- Spring pad under a small metal clamp that holds two optical units in their seats. It also carries the clamp's earth to the cover.
- Gap between clamp and cover: 1.25 mm.
- Clamp's underside: 3.0 mm long. On each side of the centre line it is flat from 1.3 to 5.8 mm out.
- Cover's floor: flat from 1.9 to 5.9 mm out; a moving latch passes inside that, and reaches 1.0 mm out beside the pad.
- Push wanted: 5 N or more, kept up from 0 to 70 °C.
- It must stay on the clamp while the cover is fitted.
- Two in each product, 400,000 a year.

Conductive silicone sheet gives spring and earth contact in one piece. It is die-cut, with a conductive adhesive back that holds it to the clamp during assembly.

Sheet 1.5 thick in a 1.25 gap is squeezed by 0.25, or 17%. A thinner sheet would lose more of its squeeze to the same casting error. In 40 Shore A sheet, of about 1.5 MPa, each pad of 10.9 mm² pushes with about 1.5 × 1.57 × 0.167 × 10.9 = 4.3 N; the 1.57 is for faces that cannot spread. That misses the 5 N wanted, and silicone slackens with time. The sheet must be 60 Shore A instead: at about 4.4 MPa and a factor of 1.38 it gives 11 N, or 7 N after losing a third. The push is to be tested, also after ageing at 70 °C.

The pad is 3.0 long, like the clamp, and 3.7 wide. Placed from 2.0 to 5.7 out, it lies 0.1 clear of the latch opening until it is squeezed. Silicone keeps its volume, so the sides then bulge by about 0.25 and overhang the opening by 0.15. The latch reaches only 1.0 out there and still passes freely. Corners of 0.5 radius suit a steel-rule die and do not lift easily.

The part in CadQuery (millimetres):

```python
"""Clamp gasket."""

import cadquery as cq

CLAMP_L = 3
GASKET_W = 3.7
GASKET_T = 1.5
PAD_R = 0.5

result = (
    cq.Workplane("XY")
    .rect(CLAMP_L, GASKET_W)
    .extrude(GASKET_T)
    .edges("|Z")
    .fillet(PAD_R)
)
```
